On the driven end of a ball screw, a pair of angular-contact bearings is clamped between a locknut and the screw's collar, with one of these parts on each side. The journal is 12 mm, the bearings' inner rings are 17.1 mm across, and a rubber seal with a 16 mm lip runs on each part at up to 3,000 rpm. On the locknut side a fixed plate with a 17 mm bore ends 6.4 mm from the bearing, and the 22 mm nut must turn clear of it. On the other side the collar stands 7 mm from the bearing. Thrust reaches 1,020 N either way, in grease. With two in each slide, 800 are needed a year.

Both places can share one ring if it is 7 mm long: it fills the gap to the collar, and on the other side it holds the locknut 0.6 mm clear of the fixed plate. The outside is 16 mm for the seal's lip, which rubs at π × 0.016 × 50 = 2.5 m/s, so I want steel under it, not aluminium. The bore is 12.1 mm and slips over the journal.

C45 is turned, then the end faces are ground parallel. A tilted face would make the locknut load the bearings on one side. The outside is plunge-ground to Ra 0.2 to 0.8 µm, because the fine spiral that turning leaves would pump grease past the seal's lip and wear it. Outer edges carry a 0.3 mm chamfer, which also leads the seal on. The end face that remains is about 71 mm², so 1,020 N gives 14 MPa. The ring is blackened.

The model, in build123d:

```python
"""Spacer."""

from build123d import *

GAP = 0.3
SPACER_D = 16
SPACER_L = 7
SPACER_BORE = 12.1  # one spacer each side of the fixed bearings; a seal runs on each
HANG, STAND = (Align.CENTER, Align.CENTER, Align.MAX), (Align.CENTER, Align.CENTER, Align.MIN)


def bore(d, depth, chamfer=0):
    Cylinder(d / 2, depth, align=HANG, mode=Mode.SUBTRACT)
    if chamfer:
        Cone(d / 2, d / 2 + chamfer, chamfer, align=HANG, mode=Mode.SUBTRACT)


inside = SPACER_BORE
outside = SPACER_D
width = SPACER_L
edge = GAP

with BuildPart() as piece:
    Cylinder(outside / 2, width, align=STAND)
    if edge:
        chamfer(piece.edges().filter_by(GeomType.CIRCLE), edge)
    with Locations((0, 0, width)):
        bore(inside, width)

result = piece.part
```
